- **Job:** closes a drone motor's base from below, holds and cools its potted speed controller, and carries a spray nozzle.
- **Datum:** rotor axis x = y = 0; z = 0 is the lowest plane allowed; arm toward +y.
- **Housing:** opening 67.8 mm wide, y = −22.6 to 40.8, rim at z = 12. M3 screws at (±22.9, −16.4) and (±16.1, 34.6) enter pads at z = 21; they pass inside the O-ring, so each has a bonded seal, 7.5 mm wide and 1 mm thick, under its head. A 2 mm O-ring seals against a ledge at z = 15 and wants a quarter squeeze.
- **Board:** underside at z = 16, M2 at (±25.7, 0) and (±15.8, 19).
- **Under the board:** hot faces at z = 15.25, at (±18.6, ±7) and (±6.2, 22.5), on 1 mm pads squeezed by a quarter; four 10 mm capacitors down to z = 3.5, at (±5.6, −8) and (±5.6, 5.5); live sockets down to z = 14.5, at radius 15.4, at 0, 90 and 180°.
- **Leads:** down from the board, centred at y = 30 to 32, then out aft at z = 9, 13.4 mm wide over all three, in a rubber grommet that fills their way out and dams the potting.
- **Nozzle:** two M3 at (±14.5, 2.5), on z = 0.
- **Heat:** 8 W steady, 22 W peak.
- **Environment:** mist and hosing. 5,000 a year.

Heat and sealing set this shape. The cover is a tray whose floor at z = 14.5 leaves 0.75 mm for the 1 mm pads, so each hot face presses its pad on the metal. Nine cross fins, 2 mm thick at the root and 5.5 mm apart, shed the heat below.

Die-cast A380 conducts well and forms fins, wells and nozzle lugs in one shot. The capacitors hang in a well with its floor at z = 2.7, 0.8 mm below them. Shallow wells keep the live sockets 1 mm off the metal.

Four columns rise to z = 21 and stop on the housing's pads. Their tops and the flange at z = 13.5 are milled in one set-up, so that metal alone fixes the O-ring at 1.5 mm, and the cover screws' force doesn't reach the board.

The leads leave through a 15.8 × 5.8 mm window below the flange, so the O-ring's seat is unbroken. A slide in the die forms it.

The part in CadQuery (millimetres):

```python
"""Bottom cover."""

from math import cos, radians, sin, tan
import cadquery as cq

PITCH = {2: 0.4, 2.5: 0.45, 3: 0.5, 4: 0.7}
CLEARANCE = {2: 2.4, 2.5: 2.7, 3: 3.4, 4: 4.5}
RIM_Z = 12
DRAFT = 1  # degrees by which the nozzle lugs' sides lean
CORE_DRAFT, CAST_FILLET = 2, 0.8
NOSE_FLAT = 25.5
VEE_X, VEE_Z, VEE_ANGLE, KEEL_R = 15, 7, 12.5, 19
TAIL_FLAT = 21.5
REBATE_R = 33.9
REBATE_FRONT = -22.6
REBATE_REAR = 40.8
BOSS_D, SMALL_BOSS_D = 6, 4.8
STOP_Z = 21
TUBE_Z = 19.5
COVER_PLAY = 0.2
COVER_EDGE_T = 1.5
SPOT_FACE_D = 8
SPOT_FACE_Z = 12.5
FLOOR_Z = 14.5
TRAY_OUTSIDE = 2.7
TRAY_INSIDE = 4.5
WELL_WALL = 1.8
FIN_T, FIN_PITCH, FIN_COUNT, FIRST_FIN_Y = 2, 5.5, 9, -19.5
LUG_X, LUG_Y, LUG_W, LUG_THREAD = 14.5, 2.5, 6, 6  # two M3 for a spray nozzle, threads
TROUGH_X, TROUGH_FRONT, TROUGH_REAR, TROUGH_Z = 11.7, -14.1, 11.6, 2.7  # well for the capacitors
LEAD_WELL_X, LEAD_WELL_FRONT, LEAD_WELL_Z = 9.2, 26.8, 5.3  # well in which the arm leads turn aft
WINDOW_W, WINDOW_H, LEAD_Z = 15.8, 5.8, 9  # their way out of it
SOCKET_WELL_W, SOCKET_WELL_Z = 7, 13.5
COVER_SCREWS = [(side * x, y) for x, y in ((22.9, -16.4), (16.1, 34.6)) for side in (-1, 1)]
SEAL_Z, COVER_REAR = RIM_Z + COVER_EDGE_T, REBATE_REAR - COVER_PLAY
BOARD_Z = 16
BOARD_THREAD = 4.2
BOARD_SCREWS = [(side * x, y) for x, y in ((25.7, 0), (15.8, 19)) for side in (-1, 1)]
SEAT_HOLE_R = 15.4


def polar(r, angle):
    return r * cos(radians(angle)), r * sin(radians(angle))


def lean(height, angle):
    return height * tan(radians(angle))


def discs(places, d, z, height, taper=0):
    return cq.Workplane(origin=(0, 0, z)).pushPoints(places).circle(d / 2).extrude(height, taper=taper)


def rounded_rectangle(width, height, corner):
    return cq.Sketch().rect(width, height).vertices().fillet(corner).reset()


def base_plan(r, rear, front, corner):
    """Plan of the base: round flanks of radius r, with flats that run to the rear wall and to a straight front."""
    fore, aft = polar(r, -NOSE_FLAT), polar(r, TAIL_FLAT)
    front_x, rear_x = fore[0] + lean(front - fore[1], NOSE_FLAT), aft[0] - lean(rear - aft[1], TAIL_FLAT)
    return (
        cq.Sketch()
        .segment((-front_x, front), (front_x, front))
        .segment(fore)
        .arc((r, 0), aft)
        .segment((rear_x, rear))
        .segment((-rear_x, rear))
        .segment((-aft[0], aft[1]))
        .arc((-r, 0), (-fore[0], fore[1]))
        .close()
        .assemble(tag="plan")
        .vertices("<Y or >Y", tag="plan")
        .fillet(corner)
        .reset()
    )


def rebate_block(z, inset, height, taper=0):
    """A block on the outline of the cover's rebate, so far inside it."""
    plan = base_plan(REBATE_R - inset, REBATE_REAR - inset, REBATE_FRONT + inset, max(5 - inset, 1))
    return cq.Workplane(origin=(0, 0, z)).placeSketch(plan).extrude(height, taper=taper)


def vee_z(x):
    return VEE_Z + lean(abs(x) - VEE_X, VEE_ANGLE)


def blind_thread(d, depth):
    """The room of a blind thread that runs up from z = 0: its depth at the major diameter, three pitches more of the drilled hole, and the drill's point."""
    core, drilled = (d - PITCH[d]) / 2, depth + 3 * PITCH[d]
    return (
        cq.Workplane("XZ")
        .polyline([(0, 0), (d / 2, 0), (d / 2, depth), (core, depth), (core, drilled), (0, drilled + lean(core, 20))])
        .close()
        .revolve(360, (0, 0, 0), (0, 1, 0))
    )


def well(half, front, rear, top, floor, corner, edge):
    """A drafted block that hangs from its plan at top, rounded at its floor."""
    return (
        cq.Workplane(origin=(0, (front + rear) / 2, top))
        .placeSketch(rounded_rectangle(2 * half, rear - front, corner))
        .extrude(floor - top, taper=CORE_DRAFT)
        .faces("<Z")
        .edges()
        .fillet(edge)
    )


def lead_window(start, end):
    """The leads' way through the cover's rear wall, between two planes of y; it widens outward."""
    grow = lean(end - COVER_REAR, CORE_DRAFT)
    return (
        cq.Workplane("XZ", origin=(0, end, LEAD_Z))
        .slot2D(WINDOW_W + 2 * grow, WINDOW_H + 2 * grow)
        .extrude(end - start, taper=CORE_DRAFT)
    )


WINDOW_FRONT = REBATE_REAR - TRAY_INSIDE - 1


def tray_room():
    """The inside of the tray, with its wells, round the corner columns and the board's bosses."""
    height = STOP_Z + 1 - FLOOR_Z
    room = rebate_block(FLOOR_Z, TRAY_INSIDE, height, -CORE_DRAFT)
    # a column round each cover screw, which runs out square to both walls of its corner
    for (x, y), walls in zip(COVER_SCREWS[1::2], ((-90, -NOSE_FLAT), (TAIL_FLAT, 90))):
        column = (
            cq.Workplane(origin=(x, y, FLOOR_Z))
            .polyline([(0, 0), *[polar(BOSS_D, angle) for angle in walls]])
            .close()
            .offset2D(BOSS_D / 2 + 0.2)
            .extrude(height, taper=CORE_DRAFT)
        )
        room = room.cut(column).cut(column.mirror("YZ", (0, 0, 0)))
    socket_wells = (  # under the phase sockets, open to the trough
        cq.Workplane(origin=(0, 0, FLOOR_Z))
        .polarArray(SEAT_HOLE_R - SOCKET_WELL_W / 2, 0, 180, 3)
        .slot2D(2 * SOCKET_WELL_W, SOCKET_WELL_W)
        .extrude(SOCKET_WELL_Z - FLOOR_Z, taper=5)
    )
    return (
        room.cut(discs(BOARD_SCREWS, SMALL_BOSS_D, FLOOR_Z, BOARD_Z - FLOOR_Z, 5))
        .union(well(TROUGH_X, TROUGH_FRONT, TROUGH_REAR, FLOOR_Z, TROUGH_Z, 2.5, CAST_FILLET))
        .union(well(LEAD_WELL_X, LEAD_WELL_FRONT, REBATE_REAR - TRAY_INSIDE, FLOOR_Z, LEAD_WELL_Z, 1.2, 0.5))
        .union(socket_wells)
    )


def fin_profile(thickness):
    """A tapered fin that hangs from the cover, with rounded roots."""
    root = thickness / 2
    half = [(root - lean(RIM_Z, CORE_DRAFT), 0), (root, RIM_Z), (root + 1, RIM_Z), (root + 1, RIM_Z + 0.4)]
    points = half + [(-y, z) for y, z in reversed(half)]
    return cq.Sketch().polygon([*points, points[0]]).vertices("<<X[1] or >>X[1]").fillet(CAST_FILLET).reset()


def fin_plates(places, thickness, reach):
    """Fins at these y, which reach so far to both sides."""
    return (
        cq.Workplane("YZ", origin=(-reach, 0, 0))
        .pushPoints([(y, 0) for y in places])
        .placeSketch(fin_profile(thickness))
        .extrude(2 * reach)
    )


def cover_casting():
    """The cover as it leaves the die, without the stock on its flange and rim."""
    head_rooms = discs(COVER_SCREWS, SPOT_FACE_D + 1.5, 0, RIM_Z + 0.5, 3)
    keel = cq.Workplane("XZ", origin=(0, 40, TUBE_Z)).circle(KEEL_R).extrude(70)
    vee = (
        cq.Workplane("XZ", origin=(0, 40, 0))
        .polyline([(0, vee_z(0)), (45, vee_z(45)), (45, 40), (-45, 40), (-45, vee_z(45))])
        .close()
        .extrude(70)
    )
    die_steel = (  # room for the die's steel beside the lugs
        cq.Workplane(origin=(0, LUG_Y, 0))
        .rarray(2 * LUG_X, 2 * FIN_PITCH, 2, 2)
        .rect(LUG_W + 3, FIN_PITCH)
        .extrude(RIM_Z + 0.5, taper=3)
    )
    fins = (
        keel.union(vee)
        .intersect(fin_plates([FIRST_FIN_Y + k * FIN_PITCH for k in range(FIN_COUNT)], FIN_T, 40))
        .intersect(rebate_block(0, COVER_PLAY + 0.1 + lean(RIM_Z, 5), RIM_Z + 0.5, -5))
        .cut(die_steel)
    )
    lugs = (
        cq.Workplane()
        .pushPoints([(-LUG_X, LUG_Y), (LUG_X, LUG_Y)])
        .placeSketch(rounded_rectangle(LUG_W - 0.2, LUG_W - 0.2, 1.2))
        .extrude(RIM_Z + 0.5, taper=-DRAFT)
        .faces("<Z")
        .edges()
        .fillet(0.8)
    )
    return (
        fins.cut(head_rooms)
        .union(well(TROUGH_X + WELL_WALL, TROUGH_FRONT - WELL_WALL, TROUGH_REAR + WELL_WALL, RIM_Z, TROUGH_Z - WELL_WALL, 4, 2))
        .union(well(LEAD_WELL_X + WELL_WALL, LEAD_WELL_FRONT - WELL_WALL - 0.5, COVER_REAR, RIM_Z, LEAD_WELL_Z - WELL_WALL, 2.2, 1.5))
        .union(rebate_block(RIM_Z, COVER_PLAY, COVER_EDGE_T))
        .union(rebate_block(SEAL_Z, TRAY_OUTSIDE, STOP_Z - SEAL_Z, CORE_DRAFT))
        .union(discs(BOARD_SCREWS, SMALL_BOSS_D + 0.4, RIM_Z, BOARD_Z - BOARD_THREAD - 2.6 - RIM_Z, 3))
        .union(lugs)
        .union(fin_plates([LUG_Y], FIN_T + 1, LUG_X))  # ties the lugs
        .cut(tray_room())
        .cut(lead_window(WINDOW_FRONT, COVER_REAR + 1))
    )


lug_thread = blind_thread(3, LUG_THREAD)
board_thread = blind_thread(2, BOARD_THREAD).rotate((0, 0, 0), (1, 0, 0), 180)
cover = (
    cover_casting()
    .cut(discs(COVER_SCREWS, CLEARANCE[3], RIM_Z, STOP_Z - RIM_Z))
    .cut(discs(COVER_SCREWS, SPOT_FACE_D, RIM_Z, SPOT_FACE_Z - RIM_Z))
)
for x in (-LUG_X, LUG_X):
    cover = cover.cut(lug_thread.translate((x, LUG_Y, 0)))
for x, y in BOARD_SCREWS:
    cover = cover.cut(board_thread.translate((x, y, BOARD_Z)))

result = cover
```
